Two halves of an expanding flood barrier must stay in line while they slide apart, and this piece joins a pair of their horizontal tubes. Both tubes have a 22.0 mm square bore. Take the plane where the closed halves meet as datum. The fixed tube begins 3 mm behind it and has a 4.763 mm cross pin 105 mm behind it. The sliding tube begins 3 mm ahead when closed, 130 mm ahead at the widest use and 235 mm at the end of the stroke. When closed, a plug in that tube comes to 294.5 mm ahead of the datum. Water bends the joint with up to 125 Nm at the widest use, and twice that must not bend it for good. Tubes and welding scatter by some tenths of a millimetre; the place is wet. Each barrier takes two, so 4,000 a year.

Bending across an open gap settles this piece, so I use a square tube nearly as large as the bore: 20.64 mm outside with a 2.1 mm wall, in S355. At 125 Nm it sees about 150 MPa, a factor of 2.3. The 1.4 mm of total play lets it slide in tubes that are slightly out of line after welding.

It reaches 290 mm ahead of the datum, 4.5 mm short of the plug when closed. That leaves 160 mm engaged at the widest use and 55 mm at the end of the stroke. Behind the datum it runs 125 mm, 20 mm past the pin, so 122 mm sits in the fixed tube.

One 4.763 mm hole goes through both walls for the pin, far from the gap where the bending peaks. It is sawn, drilled and zinc plated.

The model, in OpenSCAD:

```openscad
// Guide. In the top rails and in the foot bars; these two carry the bending across the gap.

$fn = 96;

WALL = 2.1;
INNER_AT = 105;
GUIDE = 20.637;
GUIDE_R = 2.5;
GUIDE_IN = 125;
GUIDE_OUT = 290;
PIN_D = 4.763;
eps = 0.01;

module rounded_square(side, corner) {
    offset(r = corner)
        square(side - 2 * corner, center = true);
}

// A length along x, with through holes [station, diameter] along y.
module square_tube(start, end, wall, side, corner, across = []) {
    difference() {
        translate([start, 0, 0])
            rotate([90, 0, 90])
                difference() {
                    linear_extrude(height = end - start)
                        rounded_square(side, corner);
                    // bore
                    translate([0, 0, -eps])
                        linear_extrude(height = end - start + 2 * eps)
                            rounded_square(side - 2 * wall, corner - wall);
                }
        for (hole = across)
            translate([hole[0], 0, 0])
                rotate([90, 0, 0])
                    cylinder(h = 2 * side, d = hole[1], center = true);
    }
}

reach = GUIDE_OUT;

square_tube(-GUIDE_IN, reach, WALL, GUIDE, GUIDE_R, across = [[-INNER_AT, PIN_D]]);
```
